Eight small nozzles lie side by side in a plastic head and need a cover to keep them there. Nozzles and tubes must stay replaceable.

Work from the head's lower edge and the middle of the row. The nozzles are 9 mm apart. Each has a round hub, 5 mm across, between 2 and 6 mm up, sunk to its full depth in the head. The cover lies in a recess 71 mm long and 49 mm high, open at top and bottom. Its inner face must touch the hubs, and its outer face must end flush with the head, 3 mm further out, because the head drops into a close pocket.

A sprung 2.5 mm ball in that pocket's wall presses on the cover with 8 N, in the middle and 32 mm up. It has to ride on as the head comes down, then hold the head on its seat. The head is autoclaved at 121 °C. 300 a year.

Hubs and pocket fix the thickness at 3 mm. The cover is cut from polypropylene sheet, which suits the autoclave, and milled in one set-up: 70.6 x 49 mm, with 0.2 mm of play at each end of the recess.

Its flat back touches all eight hubs, so no separate clips are needed. Two M3 countersunk screws hold it, 13 mm up, close to the hubs. They sit 27 mm either side of the middle, which is halfway between two nozzles and so clear of the tubes. Their heads finish flush.

The ball's dimple is a 90° cone, 1.2 mm deep, leaving 1.8 mm behind it. It is centred 32.2 mm up, 0.2 mm above the ball. The ball therefore bears on the lower flank and keeps pushing the head down onto its seat. A 1 mm bevel round the outer edge lifts the ball as the head goes in.

The part in FreeCAD (millimetres):

```python
"""Head cover. z = 0 lies 29 mm above the head's lower edge, x = 0 in the middle of the row and y = 0 on the nozzles' axes; the outer face looks to -Y."""

import FreeCAD as App
import Part
from FreeCAD import Vector

DETENT_LEAD = 0.2
HEAD = (88, 11)
HEAD_Z = (-29, 20)
HEAD_COVER = (70.6, 3)
HEAD_SCREWS = [(-27, -16), (27, -16)]
HEAD_CATCH = (0, 3)
DIMPLE = 1.2
NOZZLE_HUB = 5
CLEAR = {2.5: 2.9, 3: 3.4, 4: 4.5}
INWARD = Vector(0, 1, 0)


def countersunk(shape, places, d, depth, sunk=0):
    for place in places:
        shape = shape.cut(Part.makeCylinder(CLEAR[d] / 2, depth, place, INWARD))
        shape = shape.cut(Part.makeCone(1.12 * d + sunk, d / 2, 0.62 * d + sunk, place, INWARD))
    return shape


COVER_DIMPLE = Vector(HEAD_CATCH[0], -HEAD[1] / 2, HEAD_CATCH[1] + DETENT_LEAD)

front = -NOZZLE_HUB / 2 - HEAD_COVER[1]
cover = Part.makeBox(
    HEAD_COVER[0], HEAD_COVER[1], HEAD_Z[1] - HEAD_Z[0],
    Vector(-HEAD_COVER[0] / 2, front, HEAD_Z[0]),
)
corners = [e for e in cover.Edges if abs(e.Vertexes[0].Y - e.Vertexes[1].Y) > 1e-3]
cover = cover.makeFillet(1.5, corners)
rim = [e for e in cover.Edges if abs(e.CenterOfMass.y - front) < 1e-3]
cover = cover.makeChamfer(1, rim)

screws = [Vector(x, -HEAD[1] / 2, z) for x, z in HEAD_SCREWS]
cover = countersunk(cover, screws, 3, HEAD_COVER[1])
cover = cover.cut(Part.makeCone(DIMPLE, 0, DIMPLE, COVER_DIMPLE, INWARD))

result = cover
Part.show(result)
```
